This part holds the sauce in a countertop pump dispenser. It hangs inside a square metal box and is lifted out by hand for washing.

- Holds 4 litres, plus about 0.13 litre displaced by the pump, with some freeboard.
- Box: 178 mm square inside. Ledges on all four walls leave a 165 mm square opening; they stop short of the corners, where fingers can reach in.
- The box's floor lies 242 mm below the ledge tops.
- A flat lid rests on the part, its underside 2.5 mm above the ledge tops.
- A suction tube on the centre line ends 222 mm below the lid's underside and needs about 5 mm free below it.
- Load through the lid: 150 N from a palm, plus 1 kg of lid and pump.
- Salty, acidic food; washed daily at up to 60 °C, with no places that trap sauce.
- 3,000 a year.

Sauce must not find a seam, so the tank is one round pot, deep drawn from 0.5 mm 304 sheet. The blank is over 400 mm across for a 162 mm pot, a ratio of about 2.6. That is too much for one draw, so it takes three stages with an anneal between.

At 162 mm the wall passes the 165 mm opening with 1.5 mm a side. The depth of 228 mm gives 4.6 litres to the brim and leaves 6 mm under the suction tube. A 15 mm radius at the foot helps the draw and leaves no corner to scrub.

The rim is 174 mm across. Its edge is turned down to 2.5 mm below the top, so it stands on the ledges and holds the lid at its height. Fingers lift the pot by this rim in the box's open corners. Its 0.5 mm edge points down at those fingers, and left square-cut it can cut them under a full pot. So after trimming, the edge is deburred and both its corners are rounded to 0.2 mm, all the way round. Even with the pot pushed to one side, the rim still overlaps the far ledge by 3 mm.

The model, in FreeCAD:

```python
"""Tank."""

import math

import FreeCAD as App
import Part
from FreeCAD import Vector

TANK_D, TANK_H, TANK_T = 162, 228, 0.5
TANK_FOOT, TANK_LIP, TANK_RIM = 15, 3, 6
TANK_EDGE, TANK_EDGE_R = 2.5, 1.5  # the rim's edge is turned down
TANK_BLUNT = 0.2  # rounds both corners of that edge, which fingers lift by

wall, rim = TANK_D / 2, TANK_D / 2 + TANK_RIM
foot_in, lip_in, edge_in = TANK_FOOT - TANK_T, TANK_LIP + TANK_T, TANK_EDGE_R - TANK_T

# A drawn pot that hangs by its rim; fingers reach under that in the box's four corners
# Each bend: centre x and z, radius, start and end angle
bends = [
    # outer face, from the axis to the rim's edge
    (wall - TANK_FOOT, -TANK_H - TANK_T + TANK_FOOT, TANK_FOOT, -90, 0),
    (wall + TANK_LIP, -TANK_T - TANK_LIP, TANK_LIP, 180, 90),
    (rim - TANK_EDGE_R, -TANK_EDGE_R, edge_in, 90, 0),
    # the rim's edge, deburred and rounded
    (rim - TANK_T + TANK_BLUNT, TANK_BLUNT - TANK_EDGE, TANK_BLUNT, 180, 270),
    (rim - TANK_BLUNT, TANK_BLUNT - TANK_EDGE, TANK_BLUNT, 270, 360),
    # inner face, back to the axis
    (rim - TANK_EDGE_R, -TANK_EDGE_R, TANK_EDGE_R, 0, 90),
    (wall + TANK_LIP, -lip_in, lip_in, 90, 180),
    (wall - TANK_FOOT, -TANK_H + foot_in, foot_in, 0, -90),
]

bottom = Vector(0, 0, -TANK_H - TANK_T)
floor = Vector(0, 0, -TANK_H)

edges = []
last = bottom
for x, z, r, start, end in bends:
    first, middle, end_point = [
        Vector(x + r * math.cos(math.radians(a)), 0, z + r * math.sin(math.radians(a)))
        for a in (start, (start + end) / 2, end)
    ]
    edges.append(Part.LineSegment(last, first).toShape())
    edges.append(Part.Arc(first, middle, end_point).toShape())
    last = end_point
edges.append(Part.LineSegment(last, floor).toShape())
edges.append(Part.LineSegment(floor, bottom).toShape())

profile = Part.Face(Part.Wire(edges))
result = profile.revolve(Vector(0, 0, 0), Vector(0, 0, 1), 360)
Part.show(result)
```
